Design the landing leg for a 15 kg vertical take-off drone. One piece makes a left and a right leg. Two pieces, one ahead of the other, carry the aircraft, so we need 200 a year.

It hangs under a saddle whose flat underside is 145 mm above the ground, 88 mm across the aircraft and 32 mm along it. The saddle has four M5 threads on a 20 mm square at its middle. The ground end of each leg takes a push-in rubber foot, 15 mm across and 3 mm thick, with a 4 mm neck. The feet should stand about 380 mm apart.

In a level landing at 1.5 m/s the four feet share the load. The legs may sink 15 mm at most, because a camera hangs 21 mm off the ground and needs the rest for its own mounts. They must spring back fully.

The leg is the spring, so stiffness and yield settle it. A strip 32 × 8 mm at the saddle gives about 52 N/mm a foot. The landing then puts 700 N on each foot and sinks it 13.5 mm. The foot is 148 mm outside the saddle's end, so the stress there is 700 × 148 / 341 = 304 MPa. That is above the yield of 6061-T6, so I use 7075-T6.

The strip stays flat to just past the saddle's end, then drops at 58° and turns level for the foot. It narrows to 18 mm on the way down, because the moment falls toward the ground.

It is laser-cut and bent four times to an inside radius of 48 mm. The outer fibre stretches 4 / 52 = 7.7%, too near what the hard temper bears, so it is bent freshly quenched and aged afterwards. The holes are drilled last: four of 5.5 mm for the saddle, and one of 4 mm in each toe.

The part in CadQuery (millimetres):

```python
"""Leg bow. A left and a right leg in one strip."""

import math
import cadquery as cq

LEG_TOP = 145
LEG_T = 8
LEG_R = 48
LEG_SLOPE = 58
LEG_SOLE = 3
LEG_KNEE, LEG_W, LEG_FOOT_W = 73, 32, 18  # 52 N/mm a foot: the bow springs back from a landing at 2 m/s, and the camera stays off the ground to 1.7
LEG_TOE = 47  # long enough to lie across the die while the ankle is bent over its radius punch
LEG_BOLTS = (20, 20)
CLEAR = {2: 2.4, 2.5: 2.9, 3: 3.4, 4: 4.5, 5: 5.5}  # ISO 273, medium


def polar(r, angle):
    return r * math.cos(math.radians(angle)), r * math.sin(math.radians(angle))


def tan(angle):
    return math.tan(math.radians(angle))


def corners(size, y=0):
    return [(u * size[0] / 2, y + v * size[1] / 2) for u in (1, -1) for v in (1, -1)]


LEG_HOLES = corners(LEG_BOLTS)
LEG_MID = [(0, LEG_TOP - LEG_T / 2), (LEG_KNEE, LEG_TOP - LEG_T / 2), (LEG_KNEE + (LEG_TOP - LEG_T - LEG_SOLE) / tan(LEG_SLOPE), LEG_SOLE + LEG_T / 2)]
LEG_END = LEG_MID[2][0] + LEG_TOE
LEG_TAPER = (14, 140)  # from the knee, where the leg narrows
LEG_CORNER, BUMPER_X, BUMPER_HOLE = 5, LEG_END - 12, 4

# the strip's upper and lower outlines, with sharp bends
miter = LEG_T / 2 * tan(LEG_SLOPE / 2)
ankle = LEG_MID[2][0]
upper = [(0, LEG_TOP), (LEG_KNEE + miter, LEG_TOP), (ankle + miter, LEG_SOLE + LEG_T), (LEG_END, LEG_SOLE + LEG_T)]
lower = [(0, LEG_TOP - LEG_T), (LEG_KNEE - miter, LEG_TOP - LEG_T), (ankle - miter, LEG_SOLE), (LEG_END, LEG_SOLE)]


def bend(point):
    return cq.selectors.NearestToPointSelector((point[0], 0, point[1]))


leg = (
    cq.Workplane("XZ")
    .polyline(upper + lower[::-1])
    .close()
    .extrude(LEG_W / 2, both=True)
    .edges(bend(upper[1]) + bend(lower[2]))
    .fillet(LEG_R + LEG_T)
    .edges(bend(lower[1]) + bend(upper[2]))
    .fillet(LEG_R)
)

c, s = polar(1, LEG_SLOPE)
taper = (
    cq.Workplane(cq.Plane((LEG_KNEE, 0, LEG_MID[1][1]), (c, 0, -s), (s, 0, c)))
    .polyline([(LEG_TAPER[0], LEG_W / 2), (LEG_TAPER[1], LEG_FOOT_W / 2), (250, LEG_FOOT_W / 2), (250, LEG_W), (LEG_TAPER[0], LEG_W)])
    .close()
    .extrude(LEG_TOE + LEG_T, both=True)
)

leg = (
    leg.cut(taper)
    .cut(taper.mirror("XZ"))
    .edges("|Z")
    .edges(">X")
    .fillet(LEG_CORNER)
    .mirror("YZ", union=True)
    .copyWorkplane(cq.Workplane("XY", origin=(0, 0, LEG_TOP)))
    .pushPoints(LEG_HOLES)
    .hole(CLEAR[5], 2 * LEG_T)
    .copyWorkplane(cq.Workplane("XY", origin=(0, 0, LEG_SOLE + LEG_T)))
    .pushPoints([(BUMPER_X, 0), (-BUMPER_X, 0)])
    .hole(BUMPER_HOLE, 2 * LEG_T)
)

result = leg
```
